Please design the endless type carrier that prints one letter from A to M, or a blank, in a hand stamp. Two go in each stamp: 20,000 a year.

Its path is 185 mm long, round a drum and a fixed bridge. From the drum's axis, nine drum flats lie at 18.2 mm, 40° apart, and the bridge's 10 mm wide underside lies at 55.2 mm. All corners have a 2.25 mm radius. Each flat has a flute 1.2 mm deep, with a 1 mm floor and 1.6 mm side radii; the bridge has a groove 1.1 mm deep with a 2.4 mm floor.

A bought cloth lining, 1.2 mm thick, lies between this part and the metal. It is a stretch knit and pulls with 2.4 N when stretched by 2%. Side walls are 7.97 mm apart. Letters are 9.5 mm high and must print evenly with water-based ink. The carrier must drive without slipping, hold its setting and pull with about 4 N.

Natural rubber suits the ink and gives enough to even out the print. It is compression moulded over the lining, which bonds the two.

Fourteen blocks at 13.2 mm fill the path: thirteen letters and a blank. Each block is 10.4 mm long and flat on back and face, so it backs a whole letter. Webs with 0.9 mm of rubber bend at the corners.

A cross rib behind each block, 1.1 mm high over the lining, meshes with the drum and clicks into the bridge's groove.

The loop is moulded 0.6 mm small all round, so it is 3.8 mm short and stretches into place. The 4 N pull is an estimate to be tested.

The band is 7.6 mm wide, leaving almost 0.2 mm at each side. Letters are mirrored and stand 2 mm high, with strokes of 0.9 mm; their shoulders slope 12° for support and release from the mould.

CAD program (CadQuery, mm):

```python
"""Band A-M."""

from math import atan2, cos, degrees, dist, pi, radians, sin, sqrt, tan
import cadquery as cq

CHAR_H, STROKE, RELIEF, SHOULDER = 9.5, 0.9, 2, 12  # the shoulder slopes by so many degrees
BAND_W, WEB_T, BLOCK_T, WEB_R = 7.6, 1.5, 2.8, 0.5  # thicknesses count from the drum and the bridge
BLOCK_L, CHAR_PITCH = 10.4, 13.2  # even all round, with no lap seam
RAIL_W, RAIL_L, RAIL_H = 0.5, 7, 0.2  # low ridges along each block's slit edges
BLOCKS = 14  # 13 characters and a blank that prints a space
RIB_H, RIB_R, RIB_CREST = 1.1, 1.5, 1  # a cross rib behind each block meshes with the drum and clicks into the bridge
FIT = 0.6  # the mandrel lies so far inside the way all round; a band is drawn as moulded, so far into drum and bridge
LINING_T = 1.2
FLATS = 9
AXLE_Z = 60
BRIDGE_T = 1.5
BRIDGE_R = 0.75
BRIDGE_W = 14.5  # its flat backs a character's whole height, and the webs lie on its corners
BRIDGE_Z = RELIEF + BLOCK_T
CORNER_R = BRIDGE_R + BRIDGE_T
TONGUE_W = BRIDGE_W - 2 * CORNER_R
STEP = 360 / FLATS  # degrees of a wheel from one character to the next
CORNERS_R = (CHAR_PITCH - CORNER_R * radians(STEP)) / 2 / sin(radians(STEP / 2))  # to the centres of the drum's corners
CORNERS = [*[(side * TONGUE_W / 2, BRIDGE_Z + CORNER_R - AXLE_Z) for side in (-1, 1)],
           *[(CORNERS_R * sin(radians(n * STEP / 2)), CORNERS_R * cos(radians(n * STEP / 2))) for n in range(5, -6, -2)]]
CURVES = {")": 2, "(": -2}
FONT = {
    "A": "00-28-40 13-33", "B": "24-04 08-00-20(24(28-08", "C": "42)02-06)46", "D": "00-08-28)46-42)20-00",
    "E": "40-00-08-48 04-34", "F": "00-08-48 04-34", "G": "24-44-42)02-06)46", "H": "00-08 40-48 04-44",
    "I": "20-28", "J": "48-42)02", "K": "00-08 48-04-40", "L": "08-00-40", "M": "00-08-23-48-40",
}


def character(sign):
    """One character in mirror image, standing on z = 0: a rib with sloping shoulders along each stroke."""
    unit = (CHAR_H - STROKE) / 8
    foot_w = STROKE + 2 * RELIEF * tan(radians(SHOULDER))
    ribs = []
    for stroke in FONT[sign].split():
        points = [cq.Vector(int(x) - 2, 4 - int(y)) for x, y in zip(stroke[::3], stroke[1::3])]
        for a, way, b in zip(points, stroke[2::3], points[1:]):
            along, middle = b - a, (a + b) * 0.5
            if r := CURVES.get(way):
                bow = r * (1 - sqrt(1 - along.dot(along) / (2 * r) ** 2))
                middle = middle + cq.Vector(along.y, -along.x).normalized() * bow
                foot = (
                    cq.Workplane("XY")
                    .moveTo(a.x * unit, a.y * unit)
                    .threePointArc(middle * unit, b * unit)
                    .offset2D(foot_w / 2)
                )
            else:
                foot = (
                    cq.Workplane("XY")
                    .pushPoints([middle * unit])
                    .slot2D(along.Length * unit + foot_w, foot_w, degrees(atan2(along.y, along.x)))
                )
            ribs.append(foot.extrude(RELIEF, taper=SHOULDER).val())
    return cq.Workplane("XY").newObject(ribs).combine()


def loop(out):
    """What the band's way round bridge and drum encloses, so far outside them."""
    return (
        cq.Workplane("YZ", origin=(-BAND_W / 2, 0, 0))
        .polyline(CORNERS)
        .close()
        .offset2D(CORNER_R + out)
    )


def seats():
    """The middle of each block's back, y outward: at even steps from under the bridge up the front, each on a straight."""
    clockwise = CORNERS[1::-1] + CORNERS[:1:-1]
    sides = list(zip(clockwise, clockwise[1:] + clockwise[:1]))
    step = (sum(dist(a, b) for a, b in sides) + 2 * pi * CORNER_R) / BLOCKS
    places, straights = [], -TONGUE_W / 2
    for a, b in sides:
        heading = atan2(b[1] - a[1], b[0] - a[0])
        start = straights + CORNER_R * (pi - heading)  # the way gone, straights and corners
        while len(places) < BLOCKS and len(places) * step < start + dist(a, b):
            side = cq.Location((a[0], a[1], 0), (0, 0, 1), degrees(heading))
            places.append(side * cq.Location((len(places) * step - start, CORNER_R, 0)))
        straights += dist(a, b)
    return places


def ribbed():
    """What the band's back encloses as moulded: the shorter loop, with a rib behind each block."""
    return (
        loop(-FIT)
        .extrude(BAND_W)
        .pushPoints([seat * cq.Location((0, RIB_R - RIB_H - FIT, 0)) for seat in seats()])
        .slot2D(RIB_CREST + 2 * RIB_R, 2 * RIB_R)
        .extrude(BAND_W, combine="cut")
    )


row = "CDEFGHIJKLM AB"

block_top = cq.Plane.named("ZX", (0, BLOCK_T, 0)).location
tops = [cq.Plane.named("YZ").location * seat * block_top for seat in seats()]
signs = [character(sign).val().moved(top) for top, sign in zip(tops, row) if sign != " "]

rails = (
    cq.Workplane("XY")
    .rarray(BAND_W - RAIL_W, 1, 2, 1)
    .box(RAIL_W, RAIL_L, RAIL_H, centered=(True, True, False))
)

lining = (
    ribbed()
    .faces(">X")
    .wires()
    .toPending()
    .offset2D(LINING_T)
    .extrude(-BAND_W, combine=False)
)

band = (
    loop(WEB_T)
    .extrude(BAND_W)
    .pushPoints(seats())
    .rect(BLOCK_L, BLOCK_T, centered=(True, False))
    .extrude(BAND_W)
    .faces(">X")
    .wires()
    .toPending()
    .offset2D(WEB_R)  # out and back rounds the webs' roots
    .offset2D(-WEB_R)
    .extrude(-BAND_W, combine=False)
    .cut(lining)
    .union(cq.Workplane("XY").newObject([rails.val().moved(top) for top in tops]))
    .union(cq.Workplane("XY").newObject(signs))
)

result = band
```
